In a board conveyor, this piece rises 40 mm and pinches the board's edges under the lips of two rails. Take y from the front rail's face, x from the conveyor's middle and z from the machine table. It sits on a cylinder head 38 by 90, centred at y 300, whose top is at z 56 when down, with M5 threads at x 0, y 285 and 315. The cylinder pushes with 245 N. The front lip reaches out to y 5, with its underside at z 164.6, and the conveyor belt fills y 0.2 to 3.2 under it. A separate bar for the rear edge stands on this piece, anywhere from y 41 to 607 as the rear rail moves; its legs, 480 apart, reach down past both sides of this piece. That rail has an opening 492 wide and 130 high for it. Yearly need: 1,200, for a dry room.

The front edge has to come up close behind the belt and meet the last 1.4 mm of the lip, so I fold it from the sheet itself: 3 mm thick, from y 3.6 to 6.6, with its top at z 124.6. A stroke of 40 then just reaches the lip, and the board's thickness stops it sooner.

A narrow board puts nearly the whole 245 N at the front, 250 mm from the cylinder head. A flat 3 mm plate 476 wide would sag by about 6 mm there. Flanges folded 25 down along both sides make it some 24 times stiffer and bring that to about 0.25 mm, if the full width carries. With flanges alone it doesn't: the head is only 38 wide, and the 3 mm sheet between it and the flanges bends. Taken as a round plate of radius 238, held at its rim, with 70 N m on a hub of radius 36, it would tilt by 0.01 rad, which is about 3 mm at the front. A board 1.6 thick leaves the cylinder only 1.6 mm of spare stroke, so it would run to its stop and pinch a narrow board with about half its force at best. So two steel ribs, 20 high and 3 thick, are welded under the sheet in short stitches before plating, at x 24 to 27 on each side of the head and from y 10 to 600. They clear the head by 5 mm. With 100 mm of the sheet's width they sag by about 0.4 mm, and the sheet between the screws and the ribs adds 0.3 mm at most. That leaves the cylinder about 0.9 mm of stroke when it pinches a narrow board. The width leaves 8 mm on each side in the rear rail's opening, and 2 mm to the legs of the bar that stand there. Laser-cut, folded and welded DC01, zinc plated, needs no tooling of its own but a simple welding jig.

CAD program (FreeCAD, mm):

```python
"""Wide backup table."""

import FreeCAD as App
import Part
from FreeCAD import Vector

UP = Vector(0, 0, 1)
DOWN = Vector(0, 0, -1)
BACK = Vector(0, 1, 0)
RIGHT = Vector(1, 0, 0)

WIDE = 650
MODULE_GAP = 5
FRAME_INSET = 4.5
CLEARANCE = {3: 3.4, 4: 4.5, 5: 5.5, 6: 6.6, 8: 9, 12: 13.5}
LANE_RANGE = (48, 610)
BELT_Y = (0.2, 3.2)
LIP_Z = 164.6
LIFT_Y, LIFT_TOP, LIFT_STROKE, BACKUP_T = 300, 56, 40, 3


def skin_half(size):
    return (size - MODULE_GAP) / 2


def frame_half(size):
    return skin_half(size) - FRAME_INSET


def both(half, middle=0):
    return middle - half, middle + half


def outline(*corners):
    """A closed face through (x, y, z) or (x, y, z, corner radius), with square corners."""
    points = [Vector(*c[:3]) for c in corners]
    bends = []
    for i, corner in enumerate(corners):
        point, radius = points[i], corner[3] if len(corner) > 3 else 0
        before = (points[i - 1] - point).normalize()
        after = (points[(i + 1) % len(points)] - point).normalize()
        way = before + after
        middle = point + way * radius - Vector(way).normalize() * radius
        bends.append((point + before * radius, middle, point + after * radius, radius))
    edges = []
    for i, (start, middle, end, radius) in enumerate(bends):
        if radius:
            edges.append(Part.Arc(start, middle, end).toShape())
        edges.append(Part.LineSegment(end, bends[(i + 1) % len(bends)][0]).toShape())
    return Part.Face(Part.Wire(edges))


BACKUP_BOLTS = [Vector(0, y, LIFT_TOP + BACKUP_T) for y in both(15, LIFT_Y)]
BACKUP_Y = (BELT_Y[1] + 0.4, LANE_RANGE[1])
BACKUP_Z = LIP_Z - LIFT_STROKE
BACKUP_FLANGE = 25
RIB_X, RIB_Y, RIB_H = (24, 27), (10, 600), 20  # beside the cylinder's head


def lead_x(size):
    return frame_half(size) - 55


def backup_half(size):
    return lead_x(size) - 25


size = WIDE

half, top, (front, back) = backup_half(size), LIFT_TOP + BACKUP_T, BACKUP_Y
t = BACKUP_T

# Table with a flange down each side
y, low = front + 10, top - BACKUP_FLANGE
table = outline(
    (half, y, low),
    (half, y, top, 2 * t),
    (-half, y, top, 2 * t),
    (-half, y, low),
    (-half + t, y, low),
    (-half + t, y, top - t, t),
    (half - t, y, top - t, t),
    (half - t, y, low),
).extrude(BACK * (back - y))

# Upright lip along the front
left, right = both(half - 10)
lip = outline(
    (left, front, BACKUP_Z),
    (left, front, LIFT_TOP, 2 * t),
    (left, front + 20, LIFT_TOP),
    (left, front + 20, top),
    (left, front + t, top, t),
    (left, front + t, BACKUP_Z),
).extrude(RIGHT * (right - left))

# Ribs welded under the sheet, which carry the front's load to the cylinder's head
ribs = [Part.makeBox(RIB_X[1] - RIB_X[0], RIB_Y[1] - RIB_Y[0], RIB_H, Vector(x, RIB_Y[0], LIFT_TOP - RIB_H)) for x in (RIB_X[0], -RIB_X[1])]

part = table.fuse([lip, *ribs]).removeSplitter()

# Clearance holes
holes = [Part.makeCylinder(CLEARANCE[5] / 2, BACKUP_T, seat, DOWN) for seat in BACKUP_BOLTS]

result = part.cut(holes)
Part.show(result)
```
